- The hinge pin of a robot's knee, which swings by up to 130°.
- Positions are from the leg's middle. The pin sits in two aluminium ears, bored 15 mm, each from 18.1 to 29 mm out.
- Between them it runs in two PTFE-lined bushes, bore 15 mm and 12 mm long, whose outer faces are 18 mm out.
- Outside each ear is a recess, 21 mm in diameter and 7 mm deep. Nothing may stand out of it.
- Worst load, at peak drive torque: the outer ear presses with 14.8 kN, the inner one with 4.0 kN the other way. The pin goes in from the outer side.
- The ears must not be pinched together, and the pin must come out with hand tools.
- 200 a year.

Bending decides the steel. The outer ear's middle is 11.5 mm from the bush's, so the pin sees 14.8 kN × 11.5 mm = 170 N m. On 15 mm diameter that is about 510 MPa, too much for plain structural steel. I turn it from 42CrMo4, harden it to 48 HRC and grind it. The lined bushes want that hard, smooth surface too.

The diameter is 14.97 mm, which slides into the ears by hand. A head 20 mm across and 4 mm thick disappears in the outer recess. The far end has an M6 thread for a screw and washer. It lies at the inner ear, where the moment is only 46 N m.

The length under the head is 58.2 mm and the ears span 58. The washer therefore stops on the pin's end, with 0.2 mm of play, and can't squeeze the fork.

That holds only if the head seats on its ear. In a plain corner under it the grinding wheel leaves a radius. One of 0.5 mm would keep the head about 0.4 mm off the ear's edge, and the washer would pinch the ears after all. So the shank has an undercut against the head, 2 mm wide and 0.3 mm deep, turned before hardening. It leaves 8.9 mm of the outer ear to bear on: 14.8 kN / (15 mm × 8.9 mm) = 111 MPa, less than half of what even 6061-T6 yields at. The load also moves 1 mm nearer the bush, so the 510 MPa is on the safe side.

The pin must also be held while its screw is turned. Its head lies sunk in the recess and nothing clamps it, so a plain round one would turn with the screw, which could then be neither tightened nor undone. The head therefore has a hexagon socket, 8 mm across flats and 5 mm deep, cut before hardening.

CAD program (FreeCAD, mm):

```python
"""Knee pin."""

import math

import FreeCAD as App
import Part
from FreeCAD import Vector

PITCH = {2.5: 0.45, 3: 0.5, 4: 0.7, 5: 0.8, 6: 1, 8: 1.25, 10: 1.5, 12: 1.75}
LEAD = 0.4  # lead-in chamfer
SLIP = 0.03  # play of the pin in its bores
KNEE_BUSH_BORE = 15
END_PLAY = 0.1  # at each bush

X = Vector(1, 0, 0)
Z = Vector(0, 0, 1)


def turned(*corners):
    """Revolves a closed profile (diameter, z) or (diameter, z, chamfer) about z."""
    flat, points = [Vector(c[0] / 2, 0, c[1]) for c in corners], []
    for k, c in enumerate(corners):
        if len(c) > 2:
            for j in (k - 1, (k + 1) % len(flat)):
                points.append(flat[k] + (flat[j] - flat[k]).normalize() * c[2])
        else:
            points.append(flat[k])
    face = Part.Face(Part.makePolygon(points + points[:1]))
    return face.revolve(Vector(0, 0, 0), Z, 360)


def bore(shape, place, *steps):
    """Stepped hole (diameter, depth), from the face at its place, whose z points out of the metal."""
    for d, depth in steps:
        tool = Part.makeCylinder(d / 2, depth, Vector(0, 0, -depth))
        shape = shape.cut(tool.transformed(place.toMatrix()))
    return shape


def tapped(shape, place, d, depth):
    return bore(shape, place, (d, depth), (round(d - PITCH[d], 2), depth + 3 * PITCH[d]))


KNEE_PIN_SEAT = 29
KNEE_PIN_D, KNEE_PIN_L = KNEE_BUSH_BORE - SLIP, 2 * (KNEE_PIN_SEAT + END_PLAY)
UNDERCUT = (2, 0.3)  # width and depth; the grinding wheel runs out in it, so that the head seats
SOCKET = (8, 5)  # across flats, depth; a key holds the pin here while its screw is turned


def make_knee_pin(to_grind=0):
    """Its head's seat is z = 0; a screw and washer seat on its far end, and don't pinch the ears."""
    d, length = KNEE_PIN_D + to_grind, KNEE_PIN_L
    neck = KNEE_PIN_D - 2 * UNDERCUT[1]  # is not ground
    pin = turned((0, 4), (20, 4, LEAD), (20, 0), (neck, 0), (neck, -UNDERCUT[0]), (d, -UNDERCUT[0]), (d, -length, 0.8 + to_grind / 2), (0, -length))

    r = SOCKET[0] / 2 / math.cos(math.radians(30))
    corners = [Vector(r * math.cos(math.radians(60 * k)), r * math.sin(math.radians(60 * k)), 4) for k in range(6)]
    socket = Part.Face(Part.makePolygon(corners + corners[:1])).extrude(Vector(0, 0, -SOCKET[1]))
    pin = pin.cut(socket)

    far_end = App.Placement(Vector(0, 0, -length), App.Rotation(X, 180))
    return tapped(pin, far_end, 6, 13)


result = make_knee_pin()
Part.show(result)
```
